- This is the load-bearing plate of a prosthetic foot. Distances are from the ankle's axis, forward or back.
- An ankle bracket sits on top, with a flat base reaching 29 mm forward and back and 62 mm wide. It has four M6 threads, 15 mm forward and back and 10 mm to each side. The screws come from below, and nothing may stand out under the plate.
- Load: 1000 N upward on the ball, 110 mm forward, or on the heel, 70 mm back.
- A flat foam sole is bonded underneath. A soft toe cap encloses the front end and reaches 193 mm forward.
- Everything goes into a shoe 295 mm long and 90 mm wide inside.
- Sweat and dust. Low mass matters.
- Ten a year.

The plate is a cantilever on both sides of the bracket, so bending is greatest at the bracket's edge and falls to nothing at the load. I make it 8 mm thick for 30 mm each way, then taper it to 2.5 mm at the toe and 3 mm at the heel. The taper is on top, which keeps the underside flat for the sole.

At the bracket's edge, 1000 N × 81 mm = 81 N m. On 72 × 8 mm that gives 105 MPa, far below the yield of 7075. Along the taper the stress stays under this.

A carbon laminate would be lighter and give more spring, but it needs a mould. Milling from plate needs none, and ten a year suits it. Tumbling rounds the edges, and paint protects the surface.

The plate runs from 92 mm behind the ankle to 168 mm ahead, and the toe cap covers its narrowed tip. Four countersunk holes let the M6 heads lie flush.

The part in build123d (millimetres):

```python
"""Foot plate."""

import math
from build123d import *

def polar(r, angle, about=(0, 0)):
    return about[0] + r * math.cos(math.radians(angle)), about[1] + r * math.sin(math.radians(angle))


def wrapped(circles):
    """Lines and arcs round a row of circles, as (start, end, centre, signed radius); a line has no centre."""
    runs = []
    for (x0, y0, r0), (x1, y1, r1) in zip(circles, circles[1:] + circles[:1]):
        way = math.degrees(math.atan2(y1 - y0, x1 - x0) - math.asin((r1 - r0) / math.hypot(x1 - x0, y1 - y0)))
        runs.append((polar(r0, way - 90, (x0, y0)), polar(r1, way - 90, (x1, y1))))
    steps = []
    for (x, y, r), before, after in zip(circles, runs[-1:] + runs, runs):
        if r:
            steps.append((before[1], after[0], (x, y), r))
        steps.append((*after, None, 0))
    return steps


FOOT_PLATE_T = 8
HEEL_X = 92
PLATE_TIP_X = -168
FOOT_HALF = 36
HEEL_R = 24
PLATE_FLAT, TIP_T, HEEL_T = 30, 2.5, 3  # the plate tapers from the bracket to both ends
FOOT_BOLTS = [(x, y) for x in (-15, 15) for y in (-10, 10)]
FOOT_PLAN = [(HEEL_X, -FOOT_HALF, HEEL_R), (HEEL_X, FOOT_HALF, HEEL_R), (-80, FOOT_HALF, 100), (PLATE_TIP_X, 29, 24), (PLATE_TIP_X, -29, 24), (-80, -FOOT_HALF, 100)]
CLEARANCE = {2: 2.4, 2.5: 2.9, 3: 3.4, 4: 4.5, 5: 5.5, 6: 6.6, 10: 11}
SINK = 2.24  # an ISO 10642 head, in diameters


def cornered(points):
    """Lines and arcs of a polygon whose corners have a radius, a chamfer (negative) or neither."""
    circles = []
    for before, point, after in zip(points[-1:] + points, points, points[1:] + points[:1]):
        here, r = Vector(*point[:2]), point[2] if len(point) > 2 else 0
        back, on = (Vector(*before[:2]) - here).normalized(), (Vector(*after[:2]) - here).normalized()
        if r < 0:
            circles += [(*tuple(here - way * r)[:2], 0) for way in (back, on)]
        elif r > 0:
            centre = here + (back + on).normalized() * (r / math.sin(math.radians(back.get_angle(on)) / 2))
            circles.append((centre.X, centre.Y, math.copysign(r, on.cross(back).Z)))
        else:
            circles.append((here.X, here.Y, 0))
    return wrapped(circles)


def flat(steps):
    """The face inside such lines and arcs."""
    edges = []
    for start, end, centre, r in steps:
        if centre:
            way = Vector(centre[1] - start[1], start[0] - centre[0]) * r
            edges.append(Edge.make_tangent_arc(start, way.normalized(), end))
        else:
            edges.append(Edge.make_line(start, end))
    face = Face(Wire(edges))
    return face if face.normal_at().Z > 0 else -face


def half_section(points):
    return Plane.XZ * flat(cornered(points))


def countersunk(places, d, face, depth):
    """Clearance holes for countersunk screws, from the face at that z through depth (negative: downward)."""
    way, r, head = math.copysign(1, depth), CLEARANCE[d] / 2, SINK * d / 2
    tool = Solid.revolve(half_section([(0, face), (head, face), (r, face + way * (head - r)), (r, face + depth), (0, face + depth)]), 360, Axis.Z)
    return [Pos(*p) * tool for p in places]


PLATE_TAPER = [(PLATE_TIP_X, TIP_T), (-PLATE_FLAT, FOOT_PLATE_T), (PLATE_FLAT, FOOT_PLATE_T), (HEEL_X, HEEL_T)]


def tapered_plate():
    with BuildPart() as plate:
        extrude(flat(cornered(FOOT_PLAN)), FOOT_PLATE_T)
        extrude(Plane.XZ * flat(cornered([*PLATE_TAPER, (HEEL_X, 10), (PLATE_TIP_X, 10)])), FOOT_HALF + 1, both=True, mode=Mode.SUBTRACT)
    return plate.part


with BuildPart() as plate:
    add(tapered_plate())
    add(countersunk(FOOT_BOLTS, 6, 0, FOOT_PLATE_T), mode=Mode.SUBTRACT)

result = plate.part
```
